Four of these carry the upper half of a mobile robot over its liquid tank.
- They join two horizontal plates, each 6 mm thick, whose facing surfaces are 256 mm apart. Each plate has a 6.6 mm hole on the post's axis for an M6 x 20 screw from outside.
- The posts stand in two rows, 200 mm apart fore and aft.
- The worst load is a 100 N push on a grip 635 mm above the lower plate. The upper plate must not visibly move.
- The tank leaves a round space of 36 mm about the axis; a drip tray narrows it to 24 mm over the lowest 22 mm.
- Spilt disinfectant may reach the foot.
- 800 a year are needed.

A round bar does this with little work: it is sawn slightly long, then each end is faced square in the lathe, to 256 mm overall, and threaded. The saw cut alone won't do: an end 0.1 mm out of square across its 20 mm would lean the post by 256 x 0.1 / 20 = 1.3 mm. I take 20 mm 6061-T6, which leaves 2 mm all round at the drip tray.

The push gives each post 25 N of shear. With both ends clamped flat, the bending moment is 25 x 256 / 2 = 3,200 N mm; over 785 mm³ that is 4 MPa. Tipping adds about 130 N along each post, under 1 MPa. The upper plate moves 25 x 256³ / (12 x 69,000 x 7,854) = 0.06 mm. Strength would allow a thinner bar, but the wide end face is what clamps the post upright.

The M6 threads are 16 mm deep. The screw reaches 14 mm in after passing the plate, more than twice its diameter, as aluminium threads should have. The ends are alike, so a post cannot be fitted upside down.

The part in CadQuery (millimetres):

```python
"""Middle post."""

import cadquery as cq

FLOOR_Z = 195
FLOOR_T = 6
LIFT_Z = 457
FLOOR_TOP = FLOOR_Z + FLOOR_T
POST_D = 20
PITCH = {2.5: 0.45, 3: 0.5, 4: 0.7, 5: 0.8, 6: 1, 8: 1.25}


def tapped(body, face, d, depth):
    """Blind threads, drilled three pitches deeper."""
    body = body.faces(face).workplane().hole(d, depth)
    return body.faces(face).workplane().hole(d - PITCH[d], depth + 3 * PITCH[d])


length = LIFT_Z - FLOOR_TOP
across = POST_D
d = 6
depth = 16

post = cq.Workplane("XY").circle(across / 2).extrude(length)
for face in (">Z", "<Z"):
    post = tapped(post, face, d, depth)

result = post
```
